A swing arm that carries a drive wheel of a robot vacuum cleaner is also its gear case, and this part closes it. Measure from the arm's pivot axis and the case's rim. The rim is a stadium, 63 mm between centres and 15.8 mm in radius, with 5 mm bosses 7.9 and 55.1 mm along, 14.2 mm to either side. Gear pins of 2 mm at 15.75, 31.5 and 47.25 mm end 0.5, 0.5 and 2.5 mm outside the rim; their gears end 7.4, 3.9 and 0.4 mm inside it. The last pin brings 35 N. At 63 mm a 6 mm axle runs in a bush 10 mm across and 6 mm long. The wheel's 45 mm hollow begins 2.9 mm outside the rim, and its central boss 7.6 mm outside. The arm swings 22° in a 10.3 mm bearing, 4.7 to 6.9 mm outside the rim. Hair and dust are everywhere. 192,000 a year.

The cover has to hold three pins, a bush and a pivot in line, so I mould it in one piece from glass-filled PA6. A 2 mm plate follows the rim, with four 2.4 mm holes over the case's bosses for 2.2 mm screws.

Inside, 5 mm bosses reach to 0.2 mm from each gear and hold the pins in 2.05 mm holes. The last gear leaves almost no depth, so its hole runs on into a boss 2 mm high on the outside. About 2.5 mm of pin is held there: 35 N / (2 × 2.5 mm) = 7 MPa.

The bush sits in a 14 mm collar behind a 1.1 mm lip. The collar reaches 4.1 mm into the wheel's hollow and stops 0.6 mm short of its boss, so hair has to turn corners to reach the axle.

The pivot is a 10 mm stub, cored to 6.4 mm to keep its wall near 2 mm. A 13 mm shoulder at its root ends 0.6 mm short of the bearing and limits side play.

The model, in CadQuery:

```python
"""Arm cover. The pivot's axis is x = y = 0 and the axle lies along +x; the case's rim is at z = 18.6, and +z points outward, to the wheel."""

import math
import cadquery as cq

DRAFT = 0.6  # degrees, on the moulded walls
SIDES = (1, -1)  # of the arm's centre line
SMALL_CLEAR = 2.4
MODULE = 0.7
PINION_TEETH = 12
WHEEL_TEETH = 33
STAGE = MODULE * (PINION_TEETH + WHEEL_TEETH) / 2
GEAR_Z = 2.7
GEAR_STEP = 3.5
CLUSTER_L = 8.5
PIN_D = 2
PIN_FLOOR = 1.1
ARM_PIN_L = 18
LAST_PIN_LIFT, ARM_PIN_PLAY = 2, 0.5  # an arm's last pin stands higher, so that it reaches well into the cover; the room over the arm's pins
ARM_L = 4 * STAGE
ARM_R = 16
CASE_H = 18.6
COVER_T = 2
TRUNNION_D = 10
CASE_SCREWS = [(x, s * 14.2) for x in (STAGE / 2, ARM_L - STAGE / 2) for s in SIDES]
HUB_Z = 26.2


def lean(height):
    """How far a drafted wall leans over that height."""
    return height * math.tan(math.radians(DRAFT))


def rods(points, diameter, z0, z1):
    return cq.Workplane("XY", origin=(0, 0, z0)).pushPoints(points).circle(diameter / 2).extrude(z1 - z0)


def peg(at, diameter, z0, z1):
    """A round boss or core that has its diameter at z0 and narrows toward z1."""
    height = abs(z1 - z0)
    cone = cq.Solid.makeCone(
        diameter / 2,
        diameter / 2 - lean(height),
        height,
        cq.Vector(at[0], at[1], z0),
        cq.Vector(0, 0, math.copysign(1, z1 - z0)),
    )
    return cq.Workplane(obj=cone)


def bore(at, diameter, mouth, end, lead=0.3):
    """A straight hole with a lead-in chamfer at its mouth."""
    r = diameter / 2
    return (
        cq.Workplane("XZ")
        .polyline([(0, mouth), (r + lead, mouth), (r, mouth + lead), (r, end), (0, end)])
        .close()
        .revolve(360, (0, 0, 0), (0, 1, 0))
        .translate((at[0], at[1], 0))
    )


ARM_PINS = [(k * STAGE, 0) for k in (1, 2, 3)]
ARM_PIN_FLOORS = (PIN_FLOOR, PIN_FLOOR, PIN_FLOOR + LAST_PIN_LIFT)
AXLE_AT = (ARM_L, 0)

top = CASE_H + COVER_T
width = 2 * (ARM_R - 0.2)

cover = (
    cq.Workplane("XY", origin=(ARM_L / 2, 0, CASE_H))
    .slot2D(ARM_L + width, width)
    .extrude(COVER_T)
    .union(rods(CASE_SCREWS, 5.2, CASE_H, top))
)
for k, at in enumerate(ARM_PINS):
    cover = cover.union(peg(at, 5, CASE_H, GEAR_Z + k * GEAR_STEP + CLUSTER_L + 0.2))

cover = (
    cover.union(rods([(0, 0)], 13, top, top + 2.1))
    .union(peg((0, 0), TRUNNION_D, top, top + 5.5))
    .union(peg(AXLE_AT, 14, top, HUB_Z - 0.6))
    .union(peg(ARM_PINS[-1], 5, top, top + LAST_PIN_LIFT))
    .cut(peg((0, 0), 6.4, top + 5.5, top))
    .cut(bore(AXLE_AT, 9.95, CASE_H, CASE_H + 5.9))
    .cut(rods([AXLE_AT], 6.6, CASE_H, HUB_Z))
    .cut(rods(CASE_SCREWS, SMALL_CLEAR, CASE_H, top))
)
for k, at in enumerate(ARM_PINS):
    mouth = GEAR_Z + k * GEAR_STEP + CLUSTER_L + 0.2
    cover = cover.cut(bore(at, PIN_D + 0.05, mouth, ARM_PIN_FLOORS[k] + ARM_PIN_L + ARM_PIN_PLAY, 0.2))

result = cover
```
